A welding torch has to sit beside a robot's tool flange, with its axis 104 mm from the flange's axis and pointing forward, 30 degrees off the flange's axis. Design the mount.

The flange is ISO 9409-1-50. We use four M6 threads on the 50 mm circle at 45 degrees, the 31.5 mm recess, 6 mm deep, and a flat-sided 6 mm pin at 0 degrees, 7 mm proud. The torch goes off at 180 degrees. Its clamp has a flat tail, 16 mm thick and 56 mm wide, reaching back to 45 mm from the flange's axis. In that tail are two M6 × 25 screws and two 6 mm pins, one round and one flat-sided, at 52 and 66 mm out, in rows 4 mm ahead of the tail's middle and 20 mm behind it. The screws are at 66 mm ahead and 52 mm behind, the round pin at 52 mm ahead and the flat-sided one at 66 mm behind. Torch and sensor weigh about 2 kg. After a knock or a torch change, the tool point must come back. 400 a year.

Two joints have to repeat here, so each gets its own location. Towards the robot, a 31.46 mm pilot, 4 mm high, centres the mount in the flange's recess, and a 6 mm hole takes the clocking pin. Towards the torch, two reamed pin holes and two M6 threads stand crosswise in a sloping face.

That slope lies 30 degrees from the flange's axis, so the clamp's tail can stay plain and flat. It is cut on an arm 36 mm wide that reaches 73 mm out. The arm rises only from 30 mm out, which leaves the flange screws' counterbores free.

The disc is 88 mm across and 14 mm thick: 8 mm under the heads and 6 mm to sink them flush. Milling from a 6061 block needs three set-ups, the last on an angle plate, and no tooling. Aluminium saves payload, and 2 kg loads it lightly.

CAD program (FreeCAD, mm):

```python
"""Torch adapter. The origin is the middle of the flange's face; x runs forward along the flange's axis, and 0 degrees is +y."""

import math
import FreeCAD as App
import Part
from FreeCAD import Vector


def polar(r, angle):
    return r * math.cos(math.radians(angle)), r * math.sin(math.radians(angle))


def ring(d, count, start=None):
    """Places on a pitch circle; they straddle the x axis unless start is given."""
    return [polar(d / 2, (180 / count if start is None else start) + 360 * k / count) for k in range(count)]


def corners(u, v):
    return [(u, v), (-u, v), (-u, -v), (u, -v)]


PLAY = 0.04
PILOT_D = 31.5 - PLAY
ADAPTER_D, ADAPTER_T, ADAPTER_ARM, ADAPTER_W, ADAPTER_H, WEDGE_H = 88, 14, (-73, -30), 36, 62, 46
ARM_FILLET = 6.5
TORCH_TILT = 60

# M6 screws
SCREW_D, PITCH, CLEARANCE_D, HEAD_SEAT_D = 6, 1, 6.6, 11
ADAPTER_BOLTS = ring(50, 4)
ADAPTER_GRIP = 8
CLAMP_TAIL_T = 16
CLAMP_TAIL_SCREW_L = 25
THREAD = math.ceil(CLAMP_TAIL_SCREW_L - CLAMP_TAIL_T + 1.6 * PITCH)
DRILLED = math.ceil(THREAD + 2 * PITCH)

PIN_D, PIN_DEPTH, PIN_LEAD = 6, 11, 0.3
ADAPTER_PIN = ring(50, 8, 0)[:1]
RECESS_D, RECESS_DEPTH = 34, 3
TAIL_HOLES = [(59 + u, v - 8) for u, v in corners(7, 12)]
CLAMP_TAIL_BOLTS = TAIL_HOLES[::2]
SLOPE_PINS = TAIL_HOLES[1::2]

# Flange face: u along y, v along z, normal +x
FLANGE = App.Placement(Vector(0, 0, 0), App.Rotation(Vector(1, 1, 1), 120))
# x out along the arm, y off the slope, z up the torch
WEDGE = App.Placement(Vector(WEDGE_H, 0, 0),
                      App.Rotation(Vector(0, 1, 0), -TORCH_TILT) * App.Rotation(Vector(0, 0, 1), -90))
SLOPE = WEDGE * App.Placement(Vector(0, 0, 0), App.Rotation(Vector(1, 0, 0), -90))


def placed(shape, face, u, v, w):
    shape.Placement = face * App.Placement(Vector(u, v, w), App.Rotation())
    return shape


def drum(face, d, start, end, spots=((0, 0),)):
    """Cylinders between two heights above a face."""
    return [placed(Part.makeCylinder(d / 2, end - start), face, u, v, start) for u, v in spots]


def taper(face, start_d, end_d, start, end, spots=((0, 0),)):
    """Cones between two heights above a face."""
    return [placed(Part.makeCone(start_d / 2, end_d / 2, end - start), face, u, v, start) for u, v in spots]


def adapter_outline():
    r, half, end = ADAPTER_D / 2, ADAPTER_W / 2, ADAPTER_ARM[0]
    z = half + ARM_FILLET
    centre = Vector(0, -math.sqrt((r + ARM_FILLET) ** 2 - z ** 2), z)
    on_arm = Vector(0, centre.y, half)
    on_disc = centre * (r / (r + ARM_FILLET))
    middle = (on_arm + on_disc) * 0.5 - centre
    middle = centre + middle * (ARM_FILLET / middle.Length)

    def below(p):
        return Vector(p.x, p.y, -p.z)

    top, bottom = Vector(0, end, half), Vector(0, end, -half)
    curves = [
        Part.LineSegment(bottom, below(on_arm)),
        Part.Arc(below(on_arm), below(middle), below(on_disc)),
        Part.Arc(below(on_disc), Vector(0, r, 0), on_disc),
        Part.Arc(on_disc, middle, on_arm),
        Part.LineSegment(on_arm, top),
        Part.LineSegment(top, bottom),
    ]
    return Part.Face(Part.Wire([c.toShape() for c in curves]))


# Wedge under the torch clamp
y0, y1 = ADAPTER_ARM
half = ADAPTER_W / 2
slope = math.tan(math.radians(TORCH_TILT))
wedge = Part.Face(Part.makePolygon([
    Vector(0, y0, -half),
    Vector(ADAPTER_H, y0, -half),
    Vector(ADAPTER_H, y0, (WEDGE_H - ADAPTER_H) / slope),
    Vector(WEDGE_H - half * slope, y0, half),
    Vector(0, y0, half),
    Vector(0, y0, -half),
])).extrude(Vector(0, y1 - y0, 0))

plate = adapter_outline().extrude(Vector(ADAPTER_T, 0, 0))

# ISO 9409-1 pilot
pilot = drum(FLANGE, PILOT_D, -3.5, 0) + taper(FLANGE, PILOT_D - 1, PILOT_D, -4, -3.5)

adapter = plate.multiFuse([wedge] + pilot).removeSplitter()

holes = []
# Clearance holes, counterbored above the heads' seats
holes += drum(FLANGE, CLEARANCE_D, 0, ADAPTER_GRIP, ADAPTER_BOLTS)
holes += drum(FLANGE, HEAD_SEAT_D, ADAPTER_GRIP, ADAPTER_GRIP + ADAPTER_T, ADAPTER_BOLTS)
# Pin holes, each with a lead-in, and the recess
holes += taper(FLANGE, PIN_D + 2 * PIN_LEAD, PIN_D, 0, PIN_LEAD, ADAPTER_PIN)
holes += drum(FLANGE, PIN_D, PIN_LEAD, ADAPTER_T + 1, ADAPTER_PIN)
holes += drum(FLANGE, RECESS_D, ADAPTER_T - RECESS_DEPTH, ADAPTER_T)
holes += taper(SLOPE, PIN_D, PIN_D + 2 * PIN_LEAD, -PIN_LEAD, 0, SLOPE_PINS)
holes += drum(SLOPE, PIN_D, -PIN_DEPTH, -PIN_LEAD, SLOPE_PINS)
# Threads for the clamp's tail
holes += drum(SLOPE, SCREW_D, -THREAD, 0, CLAMP_TAIL_BOLTS)
holes += drum(SLOPE, SCREW_D - PITCH, -DRILLED, -THREAD, CLAMP_TAIL_BOLTS)

for hole in holes:
    adapter = adapter.cut(hole)

result = adapter.removeSplitter()
Part.show(result)
```
